Each blade of a folding drone propeller swings on a steel shoulder screw of 4.97 mm. The blade is moulded in glass-filled nylon with an eye 6 mm thick and 22 mm across, and needs a bearing in that eye. At full speed the blade pulls outward with 1.3 kN; it swings only when it is folded by hand or straightens as the rotor starts. Washers bear on both faces of the eye. The bearing goes into the mould and must not work loose afterwards. It runs without grease, outdoors. With eight blades to an aircraft, 1,600 are needed a year.

The nylon can't bear directly on the screw for long: 1,300 N / (4.97 x 6 mm²) is 44 MPa on a small, moving contact. A bronze sleeve takes that pressure and passes it on over 9 mm of diameter, where it falls to 24 MPa, and that contact never moves.

Phosphor bronze runs dry against steel and doesn't rust. The sleeve is turned from bar, 6 mm long like the eye, so both its ends lie flush under the washers.

A bore of 5.02 mm gives 0.05 mm of play on the screw: free to swing, but without a rattle that would shift the blade's balance.

Both outer edges have 0.6 mm chamfers. The nylon flows over them in the mould and locks the sleeve endways, so it needs no groove or knurl. The 9 mm diameter still leaves 6.5 mm of nylon round it.

CAD program (build123d, mm):

```python
"""Blade bush."""

from build123d import *

BLADE_T = 6
PIVOT_D = 5
BLADE_BUSH_D = 9


def outline(points, plane=Plane.XY, corner=0, grow=0):
    with BuildSketch(plane) as sketch:
        Polygon(*points, align=None)
        if grow:
            offset(amount=grow, kind=Kind.INTERSECTION)
        if corner:
            fillet(sketch.vertices(), corner)
    return sketch.sketch


def sleeve_profile(bore, outside, length, c=0.2):
    return [(bore / 2, 0), (outside / 2 - c, 0), (outside / 2, c), (outside / 2, length - c), (outside / 2 - c, length), (bore / 2, length)]


BLADE_BUSH = sleeve_profile(PIVOT_D + 0.02, BLADE_BUSH_D, BLADE_T, 0.6)
profile = BLADE_BUSH

with BuildPart() as part:
    revolve(outline(profile, Plane.XZ), Axis.Z)

result = part.part
```
